On the elbow of a welding robot, a toothed belt runs in a shallow cast case, and this piece closes the case against spatter and fingers. Take the forearm axis where it crosses the case's rim as origin, with x toward the motor shaft, 95.6 mm away: the rim follows radii of 57 mm round the origin and 53 mm round x 100.6, and both pulleys, 93 and 55 mm across, stand 9 mm above it. The rim has four M4 threads for the cover's screws, at x 44, y ±48 and at x 100.6, y ±46. A 67.8 mm plastic tube turns about the origin and ends 16 mm above the rim; a fixed guide ring, 90 mm across with M4 holes on an 80 mm circle at 18°, 108° and 198°, must sit 2 mm beyond its end. An 11 mm cable clip needs an M6 thread at x 94, y -18, 40 mm above the rim. Yearly need: 1,500.

The cover has to guard a belt, carry a guide ring and hold a cable clip well above its roof. One A356 sand casting does all three without added brackets.

Its outline follows the case. It is 16 mm high with a 4 mm wall, so the roof's underside clears the 9 mm pulleys by 3 mm. Round the forearm axis a raised pad is faced at 18 mm, which puts the guide ring 2 mm past the tube's end. The hole in it is bored to 68.6 mm, 0.4 mm clear of the turning tube all round.

The clip stands on a cast post, 16 mm across at its top and drafted, which is tapped M6. Four M4 screws hold the cover, with their heads sunk to 8 mm above the joint. The joint face, guide seat, bore, screw seats, holes and threads are machined; the rest is painted as cast.

The model, in CadQuery:

```python
"""Belt cover."""

import math
import cadquery as cq

LEAD_IN = 0.6
CLIP_FOOT = 10  # from a cable to the screw of its P-clip
DRILL_POINT = 140

WRIST_BUNDLE = 11
COVER_WALL, COVER_STOCK = 4, 2
DRAFT = math.tan(math.radians(3))

# the belt: pitch, teeth, and the teeth of its pulleys
PITCH, TEETH, DRIVER, DRIVEN = 5, 83, 32, 56


def belt_centres():
    r1, r2 = [teeth * PITCH / math.tau for teeth in (DRIVER, DRIVEN)]
    free = PITCH * TEETH - math.pi * (r1 + r2)
    return (free + math.sqrt(free ** 2 - 8 * (r2 - r1) ** 2)) / 4


J4_SPAN = belt_centres()
BELT_CASE_TURN = -18
COVER_R1, COVER_R2, COVER_SPAN = 57, 53, J4_SPAN + 5
COVER_HEIGHT, COVER_EDGE, COVER_SEAT = 16, 9, 8
COVER_SCREWS = [(44, 48), (44, -48), (COVER_SPAN, 46), (COVER_SPAN, -46)]
BELT_COVER_POST = 40
J4_TUBE_D = 68
GUIDE_SEAT = COVER_HEIGHT + 2
GUIDE_D = 90

# where the screw of the P-clip meets the face under it
CLIP_TURN = math.radians(-66)
CLIP_ARM = WRIST_BUNDLE / 2 + CLIP_FOOT
CLIP_SCREW = (88 + CLIP_ARM * math.cos(CLIP_TURN), -4 + CLIP_ARM * math.sin(CLIP_TURN))


def outline(inset, z):
    """The band around the two circles of the cover."""
    r1, r2 = COVER_R1 - inset, COVER_R2 - inset
    c = (r1 - r2) / COVER_SPAN
    s = math.sqrt(1 - c ** 2)
    return (
        cq.Workplane("XY", origin=(0, 0, z))
        .moveTo(r1 * c, r1 * s)
        .threePointArc((-r1, 0), (r1 * c, -r1 * s))
        .lineTo(COVER_SPAN + r2 * c, -r2 * s)
        .threePointArc((COVER_SPAN + r2, 0), (COVER_SPAN + r2 * c, r2 * s))
        .close()
        .val()
    )


def slab(inset, z0, z1, top):
    """The outline from z0 to z1, with draft and with an edge radius at its top."""
    wires = [outline(inset, z0), outline(inset + (z1 - z0) * DRAFT, z1)]
    return cq.Workplane(obj=cq.Solid.makeLoft(wires, True)).faces(">Z").edges().fillet(top)


def boss(d, z0, z1, x=0, y=0):
    """A cast boss, d across at its top."""
    return cq.Workplane(obj=cq.Solid.makeCone(d / 2 + (z1 - z0) * DRAFT, d / 2, z1 - z0, cq.Vector(x, y, z0)))


# casting
room = slab(COVER_WALL - 0.1, -COVER_STOCK - 2, COVER_HEIGHT - COVER_WALL, COVER_EDGE - COVER_WALL)
post_height = COVER_HEIGHT + COVER_STOCK + 3
for x, y in COVER_SCREWS:
    post = cq.Solid.makeCone(
        6, 6 + post_height * math.tan(math.radians(2)), post_height, cq.Vector(x, y, -COVER_STOCK - 3)
    )
    room = room.cut(cq.Workplane(obj=post))

cover = (
    slab(0, -COVER_STOCK, COVER_HEIGHT, COVER_EDGE)
    .cut(room)
    .union(boss(16, COVER_HEIGHT - 2, BELT_COVER_POST, *CLIP_SCREW))
    .union(boss(GUIDE_D + 1, GUIDE_SEAT - 4, GUIDE_SEAT + COVER_STOCK))
)

# the joint face is milled
cover = cover.cut(cq.Workplane("XY").rect(500, 500).extrude(-10))

# guide seat
cover = cover.cut(
    cq.Workplane("XY", origin=(0, 0, GUIDE_SEAT)).circle(GUIDE_D / 2 + 2).extrude(COVER_STOCK + 0.5)
)

# screw seats and screw holes
cover = (
    cover.copyWorkplane(cq.Workplane("XY", origin=(0, 0, COVER_HEIGHT)))
    .pushPoints(COVER_SCREWS)
    .cboreHole(4.5, 8, COVER_HEIGHT - COVER_SEAT)
)

# cable tube bearing, with its lead-in
bearing_d = J4_TUBE_D + 0.6
cover = (
    cover.copyWorkplane(cq.Workplane("XY", origin=(0, 0, GUIDE_SEAT)))
    .pushPoints([(0, 0)])
    .cskHole(bearing_d, bearing_d + 2 * LEAD_IN, 90)
)

# guide screws, M4
cover = (
    cover.copyWorkplane(cq.Workplane("XY", origin=(0, 0, GUIDE_SEAT)))
    .polarArray(40, -BELT_CASE_TURN, 180, 3)
    .hole(4)
)

# clip screw, M6
core, depth, deep = 5, 12, 14.5
tip = core / 2 / math.tan(math.radians(DRILL_POINT / 2))
clip_hole = (
    cq.Workplane("XZ")
    .polyline([(0, -deep - tip), (core / 2, -deep), (core / 2, -depth), (3, -depth), (3, 0.5), (0, 0.5)])
    .close()
    .revolve(360, (0, 0), (0, 1))
    .translate((*CLIP_SCREW, BELT_COVER_POST))
)

result = cover.cut(clip_hole)
```
